Two 708 angular-contact bearings, each 22 mm across and 7 mm wide, fix the lead screw of a gripper lengthwise, and they need a housing on the outside of an 8 mm end plate. Measured outward from that plate's outer face, the bearings fill -3.5 to 10.5 mm. The plate has a 30 mm bore and four M3 threads on a 37 mm circle, at 20° above and below the horizontal on each side. A cap with a 21.96 mm spigot presses on the outer rings; its flange starts at 12.5 mm and the same four screws pass through it, tightened to 0.8 N m. The bearings' inner rings are 12.5 mm across and must turn freely. Screw thrust reaches 1,600 N either way. A cover lies 23 mm above the lead screw's axis, so the housing must stay under 46 mm across. Make 200 a year.

Seat and spigot must share one axis, so this is a turned piece of 6061, with both cut in one clamping and four holes drilled after.

The spigot is 29.98 mm across and 7.5 mm long, just short of the plate's inner face. The 22 mm seat starts 3.5 mm inside the plate, which leaves a 4 mm lip behind the bearings and a 4 mm wall round them. With its 18 mm bore, the lip touches only the outer ring.

The screws' preload is about 0.8 / (0.2 × 0.003) = 1.3 kN each, 5.3 kN in all. With the thrust, 6.9 kN shears the lip over π × 22 × 4 = 276 mm², at 25 MPa. Thrust inward presses the flange on the plate, and thrust outward adds 400 N to each screw, less than its preload.

The flange is 44 mm across and 12.2 mm thick. It ends 0.3 mm short of the cap, so the cap clamps the bearings and not the holder.

The model, in CadQuery:

```python
"""Bearing holder. z = 0 where the flange bears on the end plate."""

import math
import cadquery as cq

HOUSING_L = 150
LEAD_IN = 0.4
PLATE_T = 8
PLATE_X = HOUSING_L / 2 + PLATE_T
FIXED_X = -79.5
BEARING_D = 22
HOLDER_D, HOLDER_T, HOLDER_SPIGOT_D, HOLDER_SPIGOT_L, HOLDER_LIP_D = 44, 12.2, 30, 7.5, 18  # wall and lip, 4 thick, bear the cap screws' preload
HOLDER_PCD = 37
HOLDER_SCREWS = [(HOLDER_PCD / 2 * math.cos(math.radians(a)), HOLDER_PCD / 2 * math.sin(math.radians(a))) for a in (20, 160, 200, 340)]
HOLDER_FLOOR = -FIXED_X - PLATE_X
CLEAR = {2: 2.4, 3: 3.4, 4: 4.5, 6: 6.6}
FIT = 0.02  # the spigot is so much smaller than the plate's bore


def turned(*profile):
    """Revolves an outline of (radius, z) points about z."""
    return cq.Workplane("XZ").polyline(profile).close().revolve(360, (0, 0, 0), (0, 1, 0))


lip, seat, spigot = HOLDER_LIP_D / 2, BEARING_D / 2, (HOLDER_SPIGOT_D - FIT) / 2
holder = (
    turned((lip, -HOLDER_SPIGOT_L), (spigot - LEAD_IN, -HOLDER_SPIGOT_L), (spigot, LEAD_IN - HOLDER_SPIGOT_L), (spigot, 0), (HOLDER_D / 2, 0), (HOLDER_D / 2, HOLDER_T),
           (seat + LEAD_IN, HOLDER_T), (seat, HOLDER_T - LEAD_IN), (seat, HOLDER_FLOOR), (lip, HOLDER_FLOOR))
    .faces(">Z").workplane(origin=(0, 0, HOLDER_T))
    .pushPoints(HOLDER_SCREWS)
    .hole(CLEAR[3])
)

result = holder
```
